Design the lower half of a split clamp that holds an aircraft's main tube above flat plates.

1. The tube is carbon fibre, 40 mm outside. Its axis is the datum.
2. The plate's upper face lies 23 mm below the axis.
3. The upper half of the clamp exists. It has two M3 threads, 23 mm to either side of the axis, and ends 0.25 mm above it. The screws come up through the plate.
4. At some places a 2 mm dowel, square to the plate, must fix the tube's angle. One part should serve all places.
5. Rotor lift presses the plate upward with up to 105 N at one clamp.
6. A fairing leaves 54 mm across the tube. Along it there are 12 mm.
7. 360 a year.

The lift presses this half against the tube, so strength is no issue: 105 N over 40 × 8 mm is 0.33 MPa. What counts is a true seat and an even grip on carbon fibre. I mill it from 6061-T6.

It is 53 mm wide and 8 mm long. The 3.4 mm screw holes at ±23 mm then have 1.3 mm of metal toward the bore and 1.8 mm toward the outside, and 2.3 mm at either face. Under the tube 3 mm remain down to the plate.

The half stops 0.25 mm short of the axis. With its partner that makes a gap of 0.5 mm, so the screws close on the tube and not on the clamp.

A 2 mm hole runs from the back through to the bore in every piece. Any of them can take the dowel, and there is one part to stock. The outline is a plain profile, so it can be cut in one setting with its bore.

CAD program (FreeCAD, mm):

```python
"""Boom saddle. The tube's axis is z, and +y points down to the plate."""

import FreeCAD as App
import Part
from FreeCAD import Vector

BOOM_D = 40
KEY_D = 2
SPLIT = 0.5  # gap between two clamp halves
SADDLE_W, SADDLE_H, SADDLE_T, SADDLE_PITCH = 53, 23, 8, 46
CLEAR = {2: 2.4, 2.5: 2.9, 3: 3.4, 4: 4.5}  # clearance holes
CENTRE = [(0, 0)]


def drill(part, y, spots, d, depth):
    """Holes into the face of the part at y; spots: x and z."""
    holes = [Part.makeCylinder(d / 2, depth, Vector(x, y, z), Vector(0, -1, 0)) for x, z in spots]
    return part.cut(holes)


width = SADDLE_W
height = SADDLE_H
thick = SADDLE_T
bore = BOOM_D
pitch = SADDLE_PITCH
hole = CLEAR[3]
keyed = True

half = Part.makeBox(width, height - SPLIT / 2, thick, Vector(-width / 2, SPLIT / 2, -thick / 2))
half = half.cut(Part.makeCylinder(bore / 2, thick + 2, Vector(0, 0, -thick / 2 - 1)))
half = drill(half, height, [(-pitch / 2, 0), (pitch / 2, 0)], hole, height)
if keyed:  # any of them can take the dowel that clocks its tube
    half = drill(half, height, CENTRE, KEY_D, height)

result = half
Part.show(result)
```
